In a seasoning dispenser, the bowl stands on a shelf that lifts out so that a tall pot can take its place. This part holds up one end of the shelf.

- It sits on an upright bay wall of 1 mm stainless; the bay is 390 mm wide between its walls.
- The shelf is 387.4 mm wide, and its underside is level. Its front and rear edges are turned down 20 mm, with 163.6 mm clear between them.
- The part should keep the shelf from sliding off forward or backward, yet let it lift straight up.
- A bowl of 5 kg may stand right over one end: 50 N.
- A pot 280 mm across has to pass between the two ledges.
- Hot splashes and daily wiping.
- 400 a year, two in each machine.

A plain angle does all of this. It is 1.5 mm stainless 304, laser cut and bent once, with a 15 mm leg that is spot welded to the wall and a 14 mm leg under the shelf.

Its length does the locating. At 159 mm it fits between the shelf's turned-down edges with 4.6 mm to spare, so the shelf can't slide off but lifts freely, without hooks or screws to clean round.

The shelf has 2.6 mm of play across the bay, so at worst it still lies on 14 - 2.6 = 11.4 mm of the leg. With all 50 N at the leg's tip, the bend sees 50 x 14 / (159 x 1.5² / 6) = 12 MPa, which is little for this steel.

Two ledges leave 362 mm between them for the pot.

CAD program (OpenSCAD, mm):

```openscad
// Shelf ledge.

$fn = 96;

WALL = 1.5;
BAY_Y = 322;
SHELF_Y = 155;
LEDGE_LEG = 15;
SHELF_LEDGE = 14;

width = SHELF_LEDGE;
length = BAY_Y - SHELF_Y - 8;

function arc(centre, r, from, to, steps = $fn / 4) =
    [for (i = [0 : steps])
        let (a = from + (to - from) * i / steps)
        centre + r * [cos(a), sin(a)]];

// Section of a bent sheet: one leg down, one leg towards -x, outer corner at the origin.
module angle_section(leg, width, t, r) {
    centre = [-(r + t), -(r + t)];
    polygon(concat(
        [[0, -leg]],
        arc(centre, r + t, 0, 90),
        [[-width, 0], [-width, -t]],
        arc(centre, r, 90, 0),
        [[-t, -leg]]
    ));
}

rotate([90, 0, 0])
    linear_extrude(height = length, center = true)
        angle_section(LEDGE_LEG, width, WALL, WALL);
```
